The part carries an air cylinder's force from piston to tool. Its tool face lies 71 mm ahead of the piston's front face, the datum here. It slides in a bronze bush whose hole is 16 mm across with two flats 14 mm apart, which must keep it from turning, and through a rubber seal of the same shape. In the piston it finds a 16 mm socket 2.5 mm deep, then a 10.4 mm seat 2.5 mm long for an 8 x 1.5 mm O-ring, then an M10 x 1.25 thread to 16.55 mm. Tools are held by an M8 screw that enters 13 mm. It pushes with 1,257 N and pulls with 1,066 N. At the piston's front stop the load pulls on it with up to 10 kN, and at the rear stop it pushes as hard. Each year 10,000 are made.

C45 bar is sawn, turned at both ends, milled for the flats and ground, then hard chromed for the bush and seal. I draw it at 15.9 mm and 13.9 mm over the flats, which leaves room for the chrome and a running fit.

The push goes through a shoulder 73.5 mm from the tool face, which bears on the floor of the piston's socket. At the rear stop, 10 kN over about 79 mm² is 127 MPa. The blow at the front stop pulls the other way, through the thread and the neck before it. The neck is 8 mm across to carry the O-ring, so 10 kN gives 199 MPa there, and its roots have a 1 mm radius. The M10 spigot is 11 mm long and ends inside the piston. At the tool end, M8 is tapped to 15 mm, to leave 13 mm usable past the tap's lead. The tool face, which enters the rubber seal first, has a 0.4 mm chamfer all round.

CAD program (CadQuery, mm):

```python
"""Rod. The origin is the middle of the tool face, with +z pointing out toward the tool; the piston's front face is at z = -71."""

import cadquery as cq

STROKE = 50
ROD_STANDS_OUT = 7  # when drawn in by the nominal stroke
DRILL_POINT = 0.3  # height of a 118 degree point, in diameters
ROD_D = 16
ROD_FLATS = 14
ROD_PLAY = 0.1  # 0.06 after chroming, which lets the rod roll 0.45 degrees each way
ROD_CHAMFER = 0.4  # the rod seal goes on over this edge, so it is not left sharp
END_THREAD = 8  # M8 to ISO 261
END_USABLE = 13
END_DEPTH = END_USABLE + 2  # with the tap's lead
END_CORE = 6.8
END_DRILLED = 17
NECK_D = 8  # thread relief that carries the piston gasket
NECK_L = 2.5
NECK_R = 1  # the blow at the front stop pulls on this root
SPIGOT_D = 10  # M10 x 1.25
SPIGOT_L = 11
SPIGOT_CHAMFER = 1
FRONT_WALL = 2
SEAL_L = 4.5
SEAL_ROOM = SEAL_L + 0.3  # from the front wall to the bush
BUSH_L = 7
BUSH_AT = FRONT_WALL + SEAL_ROOM  # under the front face
BUSH_SUNK = 0.2  # under the collar's stop face, so that the piston never strikes it
COLLAR_END = BUSH_AT + BUSH_L + BUSH_SUNK
SOCKET_L = 2.5  # centres the rod
ROD_L = ROD_STANDS_OUT + STROKE + COLLAR_END + SOCKET_L  # to the shoulder

r, spigot = (ROD_D - ROD_PLAY) / 2, SPIGOT_D / 2
tail = -ROD_L - NECK_L - SPIGOT_L
rod = (
    cq.Workplane("XZ")
    .lineTo(r, 0)
    .lineTo(r, ROD_CHAMFER - ROD_L)
    .lineTo(r - ROD_CHAMFER, -ROD_L)
    # Neck with round roots
    .lineTo(NECK_D / 2 + NECK_R, -ROD_L)
    .tangentArcPoint((-NECK_R, -NECK_R))
    .lineTo(NECK_D / 2, -ROD_L - NECK_L + NECK_R)
    .tangentArcPoint((NECK_R, -NECK_R))
    .lineTo(spigot, tail + SPIGOT_CHAMFER)
    .lineTo(spigot - SPIGOT_CHAMFER, tail)
    .lineTo(0, tail)
    .close()
    .revolve(360, (0, 0), (0, 1))
)

# The two flats
flats = cq.Workplane("XY", origin=(0, 0, tail)).box(
    ROD_FLATS - ROD_PLAY, 2 * ROD_D, -tail, centered=(True, True, False)
)
rod = rod.intersect(flats).faces(">Z").edges().chamfer(ROD_CHAMFER)

# Tapped hole for the tool
tapped_hole = (
    cq.Workplane("XZ")
    .polyline([
        (0, 0), (END_THREAD / 2, 0), (END_THREAD / 2, -END_DEPTH), (END_CORE / 2, -END_DEPTH),
        (END_CORE / 2, -END_DRILLED), (0, -END_DRILLED - DRILL_POINT * END_CORE),
    ])
    .close()
    .revolve(360, (0, 0), (0, 1))
)

result = rod.cut(tapped_hole)
```
